- Backbone of a plug-in roughness pickup: it carries the nose, the rocking stylus arm's hinge and two sensing coils.
- Datum: front face on the main axis; distances run rearward.
- Nose tube: 2.5 mm diameter, axis 1.5 mm below the main one, entering 4.5 mm. A jam pushes it with 25 N.
- Hinge leaf: 2.5 mm wide, 0.05 thick, lower face at axis height, bonded from 11.5 to 14.5. It must lie square to the axis.
- Coils: backs 2.2 mm above the axis, at 7.5 and 23.5. The arm swings below them with 0.3 mm gaps, so both backs need one plane.
- Barrel: 8 mm outside, 7 inside, from 1 to 32.
- Socket behind it: 7 mm bore for a 14.5 mm shank, gripped by jaws bored 6.94.
- Plug block, 5.45 mm diameter, fills the last 5 mm; a 1 mm key pin stands upright at 44. The block's three 1 mm contact pins, 1.6 mm off the axis, run forward to 29, where the coil wires are soldered on.
- Handled daily with oily fingers. 2,000 a year.

Nose, hinge, coils and plug must keep their places to each other, so one piece carries them all. It is turned from stainless 303 and then milled and drilled.

The shank is 6.97 mm, 0.03 under the barrel and socket bores and 0.03 over the jaws, which therefore grip it. A flange 8 mm across and 1 thick stops the barrel.

From 5 to 30 mm everything lower than 2.2 mm above the axis is milled away. That opens room for the arm and leaves a spine 1.3 mm thick, whose single flat face seats both coils. The barrel closes this window again and stiffens it.

A pad left under the spine has a groove 2.53 mm wide and 0.3 deep, which lines up the 2.5 mm leaf.

The nose seat is 2.52 mm, 5 deep. With 4.5 mm of nose in it, a jam shears the bond by 25 / (3.14 x 2.5 x 4.5) = 0.7 MPa. Behind the window, a 5 mm bore runs to the 5.5 mm seat of the plug block. The block's pins pass through it with 0.4 mm to spare and end 1 mm inside the window, where the coil wires meet them.

The part in OpenSCAD (millimetres):

```openscad
// Pickup core. The origin is the front face on the main axis; z runs rearward and y is up.
// PICKUP_Z and NOSE_Z are the heights of the two axes above the work.

$fn = 96;

PICKUP_Z = 5;
NOSE_Z = 3.5;
NOSE_DROP = PICKUP_Z - NOSE_Z;
FIT = 0.03;
BARREL_D = 8;
BARREL_BORE = 7;
FLANGE_T = 1;
CORE_L = 46.5;
CORE_WINDOW = [5, 30];
SPINE = 2.2;
PLUG_D = 5.5;
PLUG_BORE = 5;
INSULATOR_L = 5;
KEY_PIN_D = 1;
KEY_PIN_AT = CORE_L - INSULATOR_L / 2;
NOSE_D = 2.5;
BOND = 0.05;
NOSE_SEAT = NOSE_D + 0.02;
SADDLE_W = 2.5;
SADDLE_L = 2.5;
PIVOT_T = 0.05;
PIVOT_L = 7.5;
PIVOT_FREE = 2;
PIVOT_AT = 15.5;
PIVOT_PAD_W = 4.2;
PIVOT_GROOVE = 0.3;
PIVOT_PAD = [PIVOT_AT + PIVOT_FREE / 2 + SADDLE_L - PIVOT_L, PIVOT_AT - PIVOT_FREE / 2];
EDGE = 0.3;
eps = 0.01;

module block(x0, x1, y0, y1, z0, z1) {
    translate([x0, y0, z0])
        cube([x1 - x0, y1 - y0, z1 - z0]);
}

module round_bar(d, z0, z1) {
    translate([0, 0, z0])
        cylinder(d = d, h = z1 - z0);
}

// Flanged bar with both outer end edges chamfered
module blank() {
    flange_r = BARREL_D / 2;
    bar_r = (BARREL_BORE - FIT) / 2;
    rotate_extrude()
        polygon([
            [0, 0],
            [flange_r - EDGE, 0],
            [flange_r, EDGE],
            [flange_r, FLANGE_T],
            [bar_r, FLANGE_T],
            [bar_r, CORE_L - EDGE],
            [bar_r - EDGE, CORE_L],
            [0, CORE_L]
        ]);
}

module core() {
    difference() {
        union() {
            difference() {
                blank();
                round_bar(PLUG_D, CORE_L - INSULATOR_L, CORE_L + eps);
                round_bar(PLUG_BORE, CORE_WINDOW[1] - 0.5, CORE_L + eps);
                block(-BARREL_D, BARREL_D, -BARREL_D, SPINE, CORE_WINDOW[0], CORE_WINDOW[1]);
            }
            block(-PIVOT_PAD_W / 2, PIVOT_PAD_W / 2, PIVOT_T - PIVOT_GROOVE, SPINE + eps,
                  PIVOT_PAD[0], PIVOT_PAD[1]);
        }
        // lines up the pivot spring
        block(-(SADDLE_W + FIT) / 2, (SADDLE_W + FIT) / 2, -SPINE, PIVOT_T,
              PIVOT_PAD[0] - eps, PIVOT_PAD[1] + eps);
        // nose seat
        translate([0, -NOSE_DROP, 0])
            round_bar(NOSE_SEAT, -eps, CORE_WINDOW[0] + eps);
        // key pin hole, through the +y wall only
        translate([0, 0, KEY_PIN_AT])
            rotate([-90, 0, 0])
                cylinder(d = KEY_PIN_D + BOND, h = BARREL_D);
    }
}

core();
```
